We need the shaft that joins chain wheel, beater and return spring in a drum pedal. Positions are in mm from its right end.

- 0 to 12: crank, bore 8, with an M4 set screw at 4, square to a face of the shaft's hexagon; torque up to 1.2 N m.
- 12 to 19: ball bearing 8 × 22 × 7, tight on the shaft, which it locates. Its inner ring is 12.5 across.
- 55.5 to 68.5: beater holder; 68.5 to 89.5: wheel hub. Both have hexagon bores, 10.1 across flats, and are held by set screws.
- 96 to 102: ball bearing 8 × 19 × 6, tight in its housing; the shaft must float in it.

The chain pulls 300 N at 80 and passes 8.8 N m from wheel to holder. The shaft goes in from the right, through both hubs. It rocks through about 100° for ten million strokes. 20,000 a year.

The hubs ask for a hexagon, so the shaft is turned from 10 mm hexagon bar. Free-cutting steel 11SMnPb30 suits the turning, and chrome protects it.

Between bearings 83.5 mm apart, 300 N bends it with 4.4 N m, about 42 MPa, and the torque adds about 47 MPa in shear. Both are low for drawn bar.

The hexagon runs from 19 to 95 mm. Its right end is the shoulder for the locating bearing; at 11.5 mm across corners it stays within the inner ring. Its left end stops 1 mm short of the other bearing, which gives room to float, and is coned to find its way into the hubs.

The ends are turned to three fits: 8.005 mm for the tight bearing, 7.99 mm for the floating one and 7.97 mm for the crank. They must be capped during plating and stay bare: even 5 µm of chrome would add 10 µm to the diameter, and at 8.00 mm the shaft would no longer float. A flat 6 mm long, parallel to a face of the hexagon, takes the crank's screw. The total length is 104 mm.

CAD program (OpenSCAD, mm):

```openscad
// Shaft, along Z. The chain pulls at Z = 0, and the right end is at Z = -80: positions from that end are Z + 80.

$fn = 96;

FIT = 0.01;  // of bearing seats
LOOSE = 0.03;  // of slip fits
HOUSING_OUT = 70.5;
MIDDLE_OUT = 25;
BEARING_BORE = 8;
BEARING_W = 7;
MIDDLE_W = 6;
CLIP_X = 1.4 - HOUSING_OUT;
CLIP_W = 1.1;
RIGHT_SEAT = CLIP_X + CLIP_W + BEARING_W;
MIDDLE_SEAT = MIDDLE_OUT - 3;
HEX = 10;
JOURNAL_D = BEARING_BORE + FIT / 2;  // k5
MIDDLE_JOURNAL_D = BEARING_BORE - FIT;  // g6
CRANK_SEAT_D = BEARING_BORE - LOOSE;  // slip fit
SHAFT_END = MIDDLE_SEAT + 2;
HEX_END = MIDDLE_SEAT - MIDDLE_W - 1;
HEX_LEAD_D = 9.6;
CRANK_X = -80;
CRANK_T = 8;
FLAT = 3.4;
FLAT_L = 6;
CHAMFER = 0.5;

module hex_body() {
    length = HEX_END - RIGHT_SEAT;
    translate([0, 0, RIGHT_SEAT])
        intersection() {
            cylinder(h = length, d = HEX / cos(30), $fn = 6);
            // lead-in for the hubs
            cylinder(h = length, r1 = HEX_LEAD_D / 2 + length, r2 = HEX_LEAD_D / 2);
        }
}

// crank seat and journals, on a core that runs through the hex
module journals() {
    core_step = (RIGHT_SEAT + HEX_END) / 2;
    rotate_extrude()
        polygon([
            [0, CRANK_X],
            [CRANK_SEAT_D / 2 - CHAMFER, CRANK_X],
            [CRANK_SEAT_D / 2, CRANK_X + CHAMFER],
            [CRANK_SEAT_D / 2, RIGHT_SEAT - BEARING_W],
            [JOURNAL_D / 2, RIGHT_SEAT - BEARING_W],
            [JOURNAL_D / 2, core_step],
            [MIDDLE_JOURNAL_D / 2, core_step],
            [MIDDLE_JOURNAL_D / 2, SHAFT_END - CHAMFER],
            [MIDDLE_JOURNAL_D / 2 - CHAMFER, SHAFT_END],
            [0, SHAFT_END],
        ]);
}

module shaft() {
    difference() {
        union() {
            hex_body();
            journals();
        }
        // flat for the crank's set screw
        translate([-BEARING_BORE / 2, FLAT, CRANK_X + CRANK_T / 2 - FLAT_L / 2])
            cube([BEARING_BORE, BEARING_BORE, FLAT_L]);
    }
}

shaft();
```
